Each long side of a robot body holds two wheel motors and joins floor, lid and end caps. The datum is the centre of its outer face, with x along the body.

- Motors bear on the inside at x = ±77.5, mid-height. Each has a 7 mm boss, 2.5 mm high, and two M3 threads 17 mm apart along x.
- An 11.5 mm wheel coupling turns 1 mm outside the outer face.
- Floor and lid lie 36 mm apart. Their M3 screws stand at x = 0 and ±78.5, 9 mm in from the outer face.
- End caps slide over top and bottom with 36.3 mm inside height. Their M3 screws are at x = ±89.2, also 9 mm in, and their inner faces at x = ±99.8. The caps have no side walls. They are 1.9 mm thick, and 45 degree corners, 7.5 mm a leg outside, join their faces to top and bottom.
- A knock of 70 N pushes a wheel towards the body, 31 mm below the axis. It puts 2.17 N m of bending on the motor mount and also pushes the motor away from the rail.
- 4,000 a year.

Floor and lid need a ledge at top and bottom, so the rail is a channel: a 36 mm web with two 15 mm flanges. Laser cutting and two bends make it without special tools. Aluminium 5052-H32, 1.9 mm thick, takes an inside bend radius equal to its thickness.

Ten M3 threads are tapped straight into the flanges, 3.8 turns each.

A 7.2 mm hole centres each motor's boss. Under the knock, the motor levers on its face edge about 12 mm from the axis, and the 70 N also pushes it off the web, so each screw pulls with (2,170/12 + 70)/2 = 125 N. These holes are countersunk, because a pan head would leave no room beside the turning coupling.

The flanges stop at x = ±94, with 1.2 mm chamfers that lead the caps on. The web runs on to ±99.4 as a 26.4 mm high tongue and closes the caps' open sides, but for a triangle of about 4 mm at each 45 degree corner.

A ringed 8 mm hole, four 3 mm holes and two small windows complete the web.

The model, in CadQuery:

```python
"""Side rail. The web's outside is z = 0 and the flanges rise along +z."""

import math
import cadquery as cq

SIDES = (1, -1)
WHEELBASE = 155
T = 1.9
BEND_R = T
BODY_L, BODY_W = 203.4, 140
RAIL_H, RAIL_L, RAIL_FLANGE = 36, 188, 15
CAP_PLAY, LEAD_IN = 0.3, 1.2  # the caps slide over the rails' chamfered flange ends, and their screws close the play
CAP_H = RAIL_H + CAP_PLAY + 2 * T
FACET = 7.5  # each leg of the end cap's 45 degree corners
TONGUE_GAP, TONGUE_H = 0.4, 26.4  # the rail's web runs on into the end cap
SCREW_Y, PLATE_SCREW_X, CAP_SCREW_X = 61, 78.5, 89.2
M3 = 3
M3_CLEAR = 3.2
M3_SINK = 5.7
HOLE = 3  # accessory holes
PORT_D = 8
PORT_RING = 14
RAIL_WINDOW_X, RAIL_WINDOW = 45, (4, 6)
RAIL_HOLE_X, RAIL_HOLE_Z = 55, 8.5
MOTOR_SCREWS = 17
BOSS_HOLE = 7.2


def polar(r, degrees):
    return r * math.cos(math.radians(degrees)), r * math.sin(math.radians(degrees))


def port_ring():
    return [polar(PORT_RING / 2, a) for a in range(0, 360, 90)]


def rail_openings():
    """All that the laser cuts in the web, about the web's middle."""
    windows = (
        cq.Workplane("XY")
        .rarray(2 * RAIL_WINDOW_X, 1, 2, 1)
        .rect(*RAIL_WINDOW)
        .extrude(T)
        .edges("|Z")
        .fillet(0.5)
    )
    return (
        cq.Workplane("XY")
        .circle(PORT_D / 2)
        .pushPoints(port_ring())
        .circle(HOLE / 2)
        .rarray(2 * RAIL_HOLE_X, 2 * RAIL_HOLE_Z, 2, 2)
        .circle(HOLE / 2)
        .rarray(WHEELBASE, 1, 2, 1)
        .circle(BOSS_HOLE / 2)
        .pushPoints([(x, 0) for x in MOTOR_SCREWS_X])
        .circle(M3_CLEAR / 2)
        .extrude(T)
        .union(windows)
    )


def rail_tongues():
    """The web between the end caps' inner faces."""
    tip = BODY_L / 2 - T - TONGUE_GAP
    corner = TONGUE_H / 2 - (CAP_H / 2 - FACET - (T + TONGUE_GAP) * math.tan(math.pi / 8))
    return (
        cq.Workplane("XY")
        .box(2 * tip, TONGUE_H, T, centered=(True, True, False))
        .edges("|Z")
        .chamfer(corner)
    )


RAIL_THREADS_X = (-CAP_SCREW_X, -PLATE_SCREW_X, 0, PLATE_SCREW_X, CAP_SCREW_X)
MOTOR_SCREWS_X = [a * WHEELBASE / 2 + b * MOTOR_SCREWS / 2 for a in SIDES for b in SIDES]

channel = (
    cq.Workplane("XY")
    .box(RAIL_L, RAIL_H, RAIL_FLANGE, centered=(True, True, False))
    .edges("|X and <Z")
    .fillet(BEND_R + T)
)
inside = (
    cq.Workplane("XY", origin=(0, 0, T))
    .box(RAIL_L, RAIL_H - 2 * T, RAIL_FLANGE, centered=(True, True, False))
    .edges("|X and <Z")
    .fillet(BEND_R)
)

# tapped M3 in both flanges
threads = (
    cq.Workplane("XZ")
    .pushPoints([(x, BODY_W / 2 - SCREW_Y) for x in RAIL_THREADS_X])
    .circle(M3 / 2)
    .extrude(RAIL_H / 2, both=True)
)

flanges = (
    cq.Workplane("XY")
    .box(RAIL_L, RAIL_H, RAIL_FLANGE, centered=(True, True, False))
    .edges("|Z")
    .chamfer(LEAD_IN)
    .union(
        cq.Workplane("XY").box(BODY_L, RAIL_H - 2 * LEAD_IN, RAIL_FLANGE, centered=(True, True, False))
    )
)

rail = (
    channel.cut(inside)
    .union(rail_tongues())
    .cut(rail_openings())
    .faces("<Z")
    .workplane(origin=(0, 0, 0))
    .pushPoints([(x, 0) for x in MOTOR_SCREWS_X])
    .cskHole(M3_CLEAR, M3_SINK, 90, depth=T)
    .cut(threads)
    .intersect(flanges)
)

result = rail
```
